Design the pin on which a robot's thumb bends at its base.

Measure along the pin from the thumb's outer surface on the open side. The thumb's near wall runs from 0 to 3.3 mm. Then comes a gap of 21.8 mm, filled by the carrier, which has a bush of 3.03 mm bore and 3 mm length at each end. The far wall is another 3.3 mm thick, and its hole is blind: 3 mm in diameter and 2.3 deep, since the outer skin there stays closed. The near wall can be machined to suit.

The pin must go in and come out from the open side, and must not stand proud of it. The drive can load it across with up to 545 N, 3.3 mm from the middle toward the open side, while the thumb bends through 40°. Dry indoor use, one per hand, 200 a year.

With one wall blind, the pin can be held only at the near end. It gets a threaded head there, M4 x 0.5 and 3.2 mm long, which fills the near wall and ends flush. A screwdriver slot 0.5 wide turns it. The head has no face to tighten against, and the bending thumb could turn it out, so it is set flush with a thread lock that a screwdriver undoes.

The rest is a plain 2.98 mm shank through both bushes. It ends at 26.9 mm, so 1.8 mm of it enters the far wall, 1.6 of that bears behind the tip's chamfer, and 0.5 stays free at the bottom of the hole. The head therefore never jams the pin against the skin.

The drive's 545 N acts 3.3 mm off the middle, so the head's end takes 370 N. The lever there, from the middle of the bush to the middle of the head, is 3.25 mm, which gives 1,200 N mm and 460 MPa in the shank. Tempered 420 bar yields at 500, so it is turned as bought. The head is larger than the shank, so the whole pin enters from one side. A small chamfer at the tip finds the blind hole.

The part in build123d (millimetres):

```python
"""Thumb base pivot, along -z from the thumb's outer surface at z = 0. The thumb's own sizes below count from its middle."""

import math
from build123d import *

PIVOT_D = 3
SHANK_D, DRIVER_SLOT = PIVOT_D - 0.02, (0.5, 0.9)
THUMB_BASE_ROWS = [
    (-26, 14.2, -26, 15, 3.6, 3, 0), (4, 14.2, -26, 15, 3.6, 3, 0), (12, 14.2, -24, 15, 3.4, 3, 0), (18, 14.2, -19.4, 15, 3.2, 3, 0),
    (25, 14.2, -15.2, 15, 3.2, 3, 0), (38, 14.1, -15.4, 15, 3.4, 2.9, 0), (52, 13.5, -14.6, 14.4, 3.4, 2.8, 0), (64, 12.5, -11.8, 13.2, 3.1, 2.8, 0),
    (77, 10.2, -9.4, 9.6, 2.7, 2.6, 0)]
THUMB_ROOM_HALF = 10.9
THUMB_PIVOT_HEAD = 4
THUMB_PIVOT_END = -13.2


def outline(points):
    """A face from corners (u, v), or (u, v, r) where the corner is rounded."""
    corners, runs = [Vector(p[0], p[1]) for p in points], []
    for k, p in enumerate(points):
        here = corners[k]
        if len(p) == 2:
            runs.append((here, None, here))
            continue
        a, b = (corners[k - 1] - here).normalized(), (corners[(k + 1) % len(points)] - here).normalized()
        half = math.acos(a.dot(b)) / 2
        back = p[2] / math.tan(half)
        runs.append((here + a * back, here + (a + b).normalized() * (p[2] / math.sin(half) - p[2]), here + b * back))
    edges = []
    for run, following in zip(runs, runs[1:] + runs[:1]):
        if run[1] is not None:
            edges.append(Edge.make_three_point_arc(*run))
        if (following[0] - run[2]).length > 1e-6:
            edges.append(Edge.make_line(run[2], following[0]))
    return Face(Wire(edges))


def box(u0, u1, v0, v1, r=0):
    return outline([(u, v, r) if r else (u, v) for u, v in ((u0, v0), (u1, v0), (u1, v1), (u0, v1))])


def on_plane(plane, sketch):
    return [plane * face for face in (sketch if isinstance(sketch, list) else [sketch])]


def along_z(sketch, z0, z1, mode=Mode.ADD):
    """Extrudes a sketch drawn in (x, y)."""
    return extrude(on_plane(Plane.XY.offset(z0), sketch), z1 - z0, dir=(0, 0, 1), mode=mode)


def turned(profile, axis=Axis.X, mode=Mode.ADD):
    """Revolves a half section given as (place along the axis, diameter)."""
    plane = Plane((0, 0, 0), x_dir=axis.direction, z_dir=(0, 0, 1) if axis != Axis.Z else (0, 1, 0))
    return revolve(plane * outline([(a, d / 2) for a, d in profile]), axis, mode=mode)


def driver_slot():
    wide, deep = DRIVER_SLOT
    along_z(box(-wide / 2, wide / 2, -3, 3), -deep, 0, Mode.SUBTRACT)


THUMB_SIDE = THUMB_BASE_ROWS[0][1]


def thumb_pivot_contour():
    head, end = THUMB_ROOM_HALF - THUMB_SIDE + 0.1, THUMB_PIVOT_END + 0.5 - THUMB_SIDE
    return [(0, THUMB_PIVOT_HEAD - 0.6), (-0.3, THUMB_PIVOT_HEAD), (head, THUMB_PIVOT_HEAD), (head, SHANK_D), (end + 0.2, SHANK_D), (end, SHANK_D - 0.4)]


contour = thumb_pivot_contour()
with BuildPart() as pivot:
    turned([(0, 0), *contour, (contour[-1][0], 0)], Axis.Z)
    driver_slot()

result = pivot.part
```
